This is the mounting end of a servo motor, needed 50,000 times a year; measured rearward from its flange face, it offers a machine the 60 mm square servo face with a 50 h7 pilot 3 mm high and four M5 screws on a 70 mm circle, their heads behind the flange. It carries a ball bearing 35 mm outside, from 1.7 to 12.7 mm, under 251 N radial and 68 N axial load, and meets at 11.5 mm a frame with a 55 H7 bore, sealed by an O-ring of 1 mm cord and 53 mm bore and held by M3 screws at (±26, ±16) that reach in 6.5 mm. Behind the bearing lies a 48.6 mm retainer ring, drawn forward by three M2 screws from the front at 21 mm radius (90°, 210°, 330°) and placed by two 2 mm pins at 30° and 150°; a 47.2 mm cover plate lies on the front, inside the pilot.

One piece has to tie pilot, bearing and frame to one axis. At 50,000 a year that is an A380 die casting, with 0.3 to 0.5 mm of stock on the faces that are then turned, and up to 0.75 mm where the draft adds to it, at the bottom of the bearing seat. The bearing seat is held to 0.02 mm from the spigot, the pilot to 0.03.

A lip 1.7 mm thick with a 29 mm bore stops the bearing's outer ring. The seat ends at 12.4 mm, short of the bearing's 12.7, so the retainer clamps the bearing and not the casting.

Six cored pockets round the seat keep the walls even, about 2.7 mm next to the bearing. Of the six ribs between them, three take the M2 screws and two the pins.

The flange is 6 mm thick, and behind it the body has open corners for the M5 heads. The M3 threads are blind, 7.4 mm deep, so they don't break through the flange face. The pilot is a ring 1.2 mm wide, which leaves a 47.6 mm recess for the plate.

The model, in CadQuery:

```python
"""Front bracket."""

from math import cos, radians, sin, tan
import cadquery as cq

SIDE = 60
CHANNEL = 20  # from the axis to the walls of the corner channels, which take the heads of the M5 mounting screws
CHANNEL_R = 4
EDGE = 1.5
BORE = 55
FRAME_AT = 11.5
DRAFT = 1
STOCK = 0.5  # on the machined faces of die castings
LEAD_IN = 0.4
FLANGE_THICK, FLANGE_R = 6, 4
MOUNT_CIRCLE, MOUNT_HOLE = 70, 5.5
PILOT_D, PILOT_HIGH, RECESS_D = 50, 3, 47.6
SPIGOT_D, SPIGOT_LONG, SPIGOT_BORE = BORE - 0.02, 3.5, 50.4
O_GROOVE_D, O_GROOVE_FROM, O_GROOVE_WIDE = 53.4, 1, 1.5
TIES = [(sx * 26, sy * 16) for sx in (1, -1) for sy in (1, -1)]
TIE_THREAD = 3
TIE_DEEP, TIE_DRILLED = 7.4, 8.4
FRONT_BEARING, FRONT_BEARING_AT = (15, 35, 11, 21.4), 1.7  # 6202
LIP_BORE = 29
FRONT_BOSS_AT = FRONT_BEARING_AT + FRONT_BEARING[2] - 0.3
POCKET_R, POCKET_WIDE, POCKET_SPAN, POCKET_AT = 22.7, 5, 32, 4
FRONT_SCREW_R, FRONT_SCREW_ANGLES = 21, (90, 210, 330)
SPRING_PIN_D = 2
SPRING_PIN_ANGLES = (30, 150)
SPRING_PIN_DRILLED = 5
M2_HOLE = 2.3


def polar(r, angle):
    return r * cos(radians(angle)), r * sin(radians(angle))


def profile(*points):
    """A half section to revolve about Z, from its corners (radius, z)."""
    return cq.Workplane("XZ").polyline(points).close()


def discs(places, d, z):
    return cq.Workplane("XY", origin=(0, 0, z)).pushPoints(places).circle(d / 2)


def drilling(place, z, d, deep):
    """What a drill with a point of 118 degrees takes from the face at z, along -Z."""
    point = d / 2 / tan(radians(59))
    hole = profile((0, z), (d / 2, z), (d / 2, z - deep), (0, z - deep - point)).revolve()
    return hole.translate((*place, 0))


def core_pin(place, z, d, deep, draft):
    """A tapered pin of the die, from its diameter at z down along -Z."""
    end = d / 2 - deep * tan(radians(draft))
    pin = profile((0, z), (d / 2, z), (end, z - deep), (0, z - deep)).revolve()
    return pin.translate((*place, 0))


def pocket_outline(wide, z):
    """A slot along the pocket circle, centred on +X."""
    inner, outer, half = POCKET_R - wide / 2, POCKET_R + wide / 2, POCKET_SPAN / 2
    start_cap, end_cap = polar(POCKET_R, -half), polar(POCKET_R, half)
    along = polar(wide / 2, half + 90)
    return (
        cq.Workplane("XY", origin=(0, 0, z))
        .moveTo(*polar(outer, -half))
        .threePointArc((outer, 0), polar(outer, half))
        .threePointArc((end_cap[0] + along[0], end_cap[1] + along[1]), polar(inner, half))
        .threePointArc((inner, 0), polar(inner, -half))
        .threePointArc((start_cap[0] + along[0], start_cap[1] - along[1]), polar(outer, -half))
        .close()
        .val()
    )


def body_section():
    """The square body with its four corner channels."""
    corner, spacing = SIDE / 2 - CHANNEL, SIDE / 2 + CHANNEL
    return (
        cq.Sketch()
        .rect(SIDE, SIDE)
        .rarray(spacing, spacing, 2, 2)
        .rect(corner, corner, mode="s")
        .reset()
        .vertices(cq.selectors.BoxSelector((-CHANNEL - 1, -CHANNEL - 1, -1), (CHANNEL + 1, CHANNEL + 1, 1)))
        .fillet(CHANNEL_R)
        .reset()
        .vertices(">X or <X or >Y or <Y")
        .chamfer(EDGE)
        .reset()
    )


def spigot_cut(z):
    """What the lathe takes round a spigot that stands on the seat face at z: face, diameter, O-ring groove and lead-in. The spigot's end stays as cast."""
    r, groove, far = SPIGOT_D / 2, O_GROOVE_D / 2, SIDE
    steps = [(far, 0), (r, 0), (r, O_GROOVE_FROM), (groove, O_GROOVE_FROM), (groove, O_GROOVE_FROM + O_GROOVE_WIDE), (r, O_GROOVE_FROM + O_GROOVE_WIDE),
             (r, SPIGOT_LONG - LEAD_IN), (r - LEAD_IN, SPIGOT_LONG), (far, SPIGOT_LONG)]
    return profile(*[(x, z + h) for x, h in steps])


FRONT_SCREWS = [polar(FRONT_SCREW_R, a) for a in FRONT_SCREW_ANGLES]
MOUNT_HOLES = [polar(MOUNT_CIRCLE / 2, 45 + 90 * k) for k in range(4)]
SPRING_PINS = [polar(FRONT_SCREW_R, a) for a in SPRING_PIN_ANGLES]


def front_casting():
    """The front bracket as it leaves the die, which parts at the flange face."""
    spigot_end = FRAME_AT + SPIGOT_LONG
    flange = cq.Sketch().rect(SIDE, SIDE).vertices().fillet(FLANGE_R).reset()
    part = cq.Workplane("XY", origin=(0, 0, -STOCK)).placeSketch(flange).extrude(FLANGE_THICK + STOCK, taper=DRAFT)
    part = part.union(
        cq.Workplane("XY", origin=(0, 0, -STOCK)).placeSketch(body_section()).extrude(FRAME_AT + 2 * STOCK, taper=DRAFT)
    )
    pilot, recess = PILOT_D / 2 + STOCK, RECESS_D / 2 - STOCK
    part = part.union(
        profile((recess - 1.5, 0), (recess - 1.5, -STOCK), (recess - 0.15, -STOCK), (recess, -PILOT_HIGH - STOCK), (pilot, -PILOT_HIGH - STOCK),
                (pilot + 0.15, -STOCK), (pilot + 1.5, -STOCK), (pilot + 1.5, 0)).revolve()
    )
    rim, spigot, seat_face = SPIGOT_BORE / 2, BORE / 2 + STOCK, FRAME_AT + STOCK
    part = part.union(
        profile((0, FRAME_AT), (spigot + 1, FRAME_AT), (spigot + 1, seat_face), (spigot + 0.15, seat_face), (spigot, spigot_end), (rim + 0.15, spigot_end),
                (rim + 0.1, FRONT_BOSS_AT), (0, FRONT_BOSS_AT)).revolve()
    )
    seat, lip = FRONT_BEARING[1] / 2 - 0.3, LIP_BORE / 2 - STOCK
    part = part.cut(
        profile((0, -STOCK), (lip - 0.15, -STOCK), (lip, FRONT_BEARING_AT + STOCK), (seat - 0.45, FRONT_BEARING_AT + STOCK), (seat, FRONT_BOSS_AT),
                (0, FRONT_BOSS_AT)).revolve()
    )
    # cored pockets between six ribs, which take the screws and the spring pins
    floor_wide = POCKET_WIDE - 2 * (FRONT_BOSS_AT - POCKET_AT) * tan(radians(1.5))
    pocket = cq.Workplane(
        obj=cq.Solid.makeLoft([pocket_outline(POCKET_WIDE, FRONT_BOSS_AT), pocket_outline(floor_wide, POCKET_AT)], True)
    )
    for angle in range(0, 360, 60):
        part = part.cut(pocket.rotate((0, 0, 0), (0, 0, 1), angle))
    part = part.edges(
        cq.selectors.BoxSelector((-SIDE, -SIDE, POCKET_AT - 0.01), (SIDE, SIDE, POCKET_AT + 0.01), boundingbox=True)
    ).fillet(1)
    # pins core the shoulders: four for the tie screws' threads, and four beside the other walls of the channels
    for x, y in TIES:
        part = part.cut(core_pin((x, y), seat_face, 2.4, TIE_DRILLED, 2))
        part = part.cut(core_pin((y, x), seat_face, 3.2, seat_face - POCKET_AT, 1.5))
    return part


part = front_casting()
pilot, recess, lip, seat = PILOT_D / 2, RECESS_D / 2, LIP_BORE / 2, FRONT_BEARING[1] / 2
# flange face, pilot, recess, lip and bearing seat
part = part.cut(
    profile((SIDE, 0), (pilot, 0), (pilot, 0.3 - PILOT_HIGH), (pilot - 0.3, -PILOT_HIGH), (recess, -PILOT_HIGH), (recess, 0), (lip, 0), (lip, FRONT_BEARING_AT),
            (seat, FRONT_BEARING_AT), (seat, FRONT_BOSS_AT - LEAD_IN), (seat + LEAD_IN, FRONT_BOSS_AT), (0, FRONT_BOSS_AT), (0, -5), (SIDE, -5)).revolve()
)
part = part.cut(spigot_cut(FRAME_AT).revolve())
part = part.cut(discs(MOUNT_HOLES, MOUNT_HOLE, 0).extrude(FLANGE_THICK))
part = part.cut(discs(FRONT_SCREWS, M2_HOLE, 0).extrude(FRONT_BOSS_AT))
for place in SPRING_PINS:
    part = part.cut(drilling(place, FRONT_BOSS_AT, SPRING_PIN_D, SPRING_PIN_DRILLED))
part = part.cut(discs(TIES, TIE_THREAD, FRAME_AT).extrude(-TIE_DEEP))
for place in TIES:
    part = part.cut(drilling(place, FRAME_AT, 2.5, TIE_DRILLED))

result = part
```
